This floor carries the steered front wheel of a three-wheeled sprayer cart, 100 a year; measured from the bulkhead's front face and the centreline, the steering axis is 159 mm ahead, where a bearing housing with a 60 mm pilot and four M8 threads on a 76 mm circle hangs the wheel, with 1,500 N upward and 750 N rearward acting 160 mm below the floor. It meets the bulkhead and lies between side plates whose inner faces are 420 mm apart and turn inward by 30° from 63 mm ahead, and it meets two 25 mm square posts on the bulkhead at ±162.5 mm. A 52 mm motor hangs through it 59 mm ahead and 119 mm to the right, sliding 11 mm along the line to the steering axis, and the fork's 20 mm wide tail, which sweeps to a 98 mm radius below, must stop at 52° either way. On top it carries three units, each on two M5 screws: a terminal box (screws 78 mm apart fore and aft, their middle 64 mm ahead and 10 mm to the left), a tracking computer (88 mm apart fore and aft, 79 mm ahead and 118 mm to the left) and a sensor bracket (255 mm ahead, 30 mm to either side). The motor's cable comes up through a bush in a 14 mm hole, 26 mm ahead and 36 mm to the right.

The wheel's load has to reach the side plates across about 310 mm. If a strip 200 mm wide carried 1,500 N alone, it would see 1,500 x 310 / 4 = 116 Nm. Less the housing's hole, 5 mm plate is then at about 200 MPa. A kerb adds 750 x 0.16 = 120 Nm fore and aft, so I take S355 and test it.

The outline is laser-cut to follow the side plates, which gives weld seams on three sides. Two notches with 0.2 mm of play fit round the posts. The housing locates in a 60.5 mm hole with four 9 mm holes round it.

The motor gets a slot 56 mm wide, 2 mm clear a side, long enough for its 11 mm of travel. Two 16.3 mm holes at an 88 mm radius take welded 16 mm pegs, which meet the fork's tail at 52°. Six M5 threads are drilled and tapped after cutting, and masked during powder coating.

The model, in CadQuery:

```python
"""Nose floor. x runs forward from the rear axle, with the bulkhead's front face at 626; y runs left from the centreline, and z up from the ground."""

import math
import cadquery as cq


def sin(a): return math.sin(math.radians(a))


def cos(a): return math.cos(math.radians(a))


def tan(a): return math.tan(math.radians(a))


def asin(v): return math.degrees(math.asin(v))


FRAME_T = 2
HEAVY_T = 5
CLEAR = {3: 3.4, 4: 4.5, 5: 5.5, 6: 6.6, 8: 9}
BUSH_HOLE = 14
WHEELBASE = 785
BODY_Y = 212
TUB_X1 = 626
IN_Y = BODY_Y - FRAME_T
KINK_X = 690
TAPER = 30
NOSE_FLOOR_Z, NOSE_FLOOR_X1 = 288, 905
POST_PLAY = 0.2
SENSOR_FOOT = (881, 30)
POST = 25
POST_Y = 162.5
STEER_STOP = 52
TAIL_W = 20
PEG_D = 16
LOCK_PEG_R = 88
LOCK_PEG_ANGLE = STEER_STOP + asin((TAIL_W + PEG_D) / 2 / LOCK_PEG_R)
HOUSING_PILOT = 60
HOUSING_PCD = 76
BELT_CENTRES, BELT_ANGLE, BELT_SLIDE = 155.86, 230, (-8, 3)  # the motor plate slides in to lay the belt on, and out to tension it
CAN_MOTOR_D = 52
NOSE_BOX_AT = (690, 10)
COMPUTER_AT = (705, 118)
BOX_PITCH = 78
COMPUTER_PITCH = 88
MOTOR_CABLE_HOLE = (652, -36)


def both(x, y): return [(x, -y), (x, y)]


def pair(middle, pitch): return [middle - pitch / 2, middle + pitch / 2]


def ring_of(pcd, first=45, middle=(0, 0)): return [(middle[0] + pcd / 2 * cos(first + 90 * k), middle[1] + pcd / 2 * sin(first + 90 * k)) for k in range(4)]


def flank(x, out=0): return BODY_Y + out / cos(TAPER) - (x - KINK_X) * tan(TAPER)


def kink(out): return KINK_X + out * tan(TAPER / 2)


LOCK_PEGS = both(WHEELBASE - LOCK_PEG_R * cos(LOCK_PEG_ANGLE), LOCK_PEG_R * sin(LOCK_PEG_ANGLE))
NOSE_BOX_SCREWS = [(x, at[1]) for at, pitch in ((NOSE_BOX_AT, BOX_PITCH), (COMPUTER_AT, COMPUTER_PITCH)) for x in pair(at[0], pitch)]

# the middle of the motor's slot, and its length between end centres
slot_r = BELT_CENTRES + sum(BELT_SLIDE) / 2
slot_at = (WHEELBASE + slot_r * cos(BELT_ANGLE), slot_r * sin(BELT_ANGLE))
slot_travel = BELT_SLIDE[1] - BELT_SLIDE[0]

half = [(TUB_X1, IN_Y), (kink(-FRAME_T), IN_Y), (NOSE_FLOOR_X1, flank(NOSE_FLOOR_X1, -FRAME_T))]
floor = (
    cq.Workplane("XY", origin=(0, 0, NOSE_FLOOR_Z))
    .polyline([(x, -y) for x, y in half] + half[::-1])
    .close()
    .extrude(HEAVY_T)
    .edges("|Z and (not <X)")
    .fillet(10)
)
floor = (
    floor.faces(">Z")
    .workplane(origin=(0, 0, 0))
    # notches for the posts, open at the bulkhead
    .pushPoints(both(TUB_X1, POST_Y))
    .rect(2 * (POST + POST_PLAY), POST + 2 * POST_PLAY)
    .cutBlind(-HEAVY_T)
    # steering housing
    .pushPoints([(WHEELBASE, 0)])
    .hole(HOUSING_PILOT + 0.5)
    .pushPoints(ring_of(HOUSING_PCD, middle=(WHEELBASE, 0)))
    .hole(CLEAR[8])
    # steering motor
    .pushPoints([slot_at])
    .slot2D(slot_travel + CAN_MOTOR_D + 4, CAN_MOTOR_D + 4, BELT_ANGLE)
    .cutBlind(-HEAVY_T)
    .pushPoints([MOTOR_CABLE_HOLE])
    .hole(BUSH_HOLE)
    .pushPoints(LOCK_PEGS)
    .hole(PEG_D + 0.3)
    .pushPoints(NOSE_BOX_SCREWS + both(*SENSOR_FOOT))
    .hole(5)  # tapped M5
)

result = floor
```
